A cabinet door on a moving machine must stop at 100 degrees, before it strikes its neighbours, and the stop has to work outside in the wet. Two upright M6 studs are there for it. Seen from above with the hinge axis as datum, one stands on the door's top edge 130 mm along the door, the other on the roof 200 mm across and 40 mm back. Their seats are level, and lock nuts leave about 3.5 mm of height. The roof ends 391 mm across and 191 mm back from the datum, and nothing may stick out beyond it with the door shut. Expect a push of 100 N on the door, 350 mm from its hinge. One per cabinet, 150 a year.

Between shut and 100 degrees, the studs' distance grows from 80.6 to 278.9 mm. A flat link with a hole for the door's stud and a slot for the roof's follows that without a spring or a second joint.

The slot ends where the roof stud touches it at 278.9 mm, which is the stop. At the shut end, 3.6 mm stays free, so the link never holds the door off its gasket. Hole and slot are both 6.6 mm wide.

The link is 20 mm wide and 302 mm long. With the door shut it lies slantwise over the roof and ends inside its edge.

A push of 100 N at 350 mm acts on the link with a lever of 89 mm, so it pulls with 395 N. The two strips beside the slot, 6.7 x 3 mm each, see 10 MPa. At 3 mm it leaves 0.5 mm under the nuts to swing freely. It is laser-cut 304, so its rubbing edges need no coating.

The model, in CadQuery:

```python
"""Door check. The origin is the middle of the door stud's hole, on the underside; x runs along the link to the slot. CHECK_ARM and CHECK_STUD count from the hinge axis."""

import math

import cadquery as cq

CLEAR = {4: 4.5, 5: 5.5, 6: 6.6, 8: 9, 10: 11}
DOOR_OPEN = 100
CHECK_ARM = 130
CHECK_STUD = (200, 40)
CHECK_W = 20
CHECK_T = 3
CHECK_SHUT, CHECK_OPEN = (
    math.dist(CHECK_STUD, (CHECK_ARM * math.cos(angle), -CHECK_ARM * math.sin(angle)))
    for angle in (0, math.radians(DOOR_OPEN))
)

near, far = CHECK_SHUT - CLEAR[6], CHECK_OPEN + 3
check = (
    cq.Workplane("XY")
    .center(far / 2, 0)
    .slot2D(far + CHECK_W, CHECK_W)
    .extrude(CHECK_T)
)
slot = (
    cq.Workplane("XY")
    .center((near + far) / 2, 0)
    .slot2D(far - near, CLEAR[6])
    .extrude(CHECK_T)
)
stud_hole = cq.Workplane("XY").circle(CLEAR[6] / 2).extrude(CHECK_T)

result = check.cut(slot).cut(stud_hole)
```
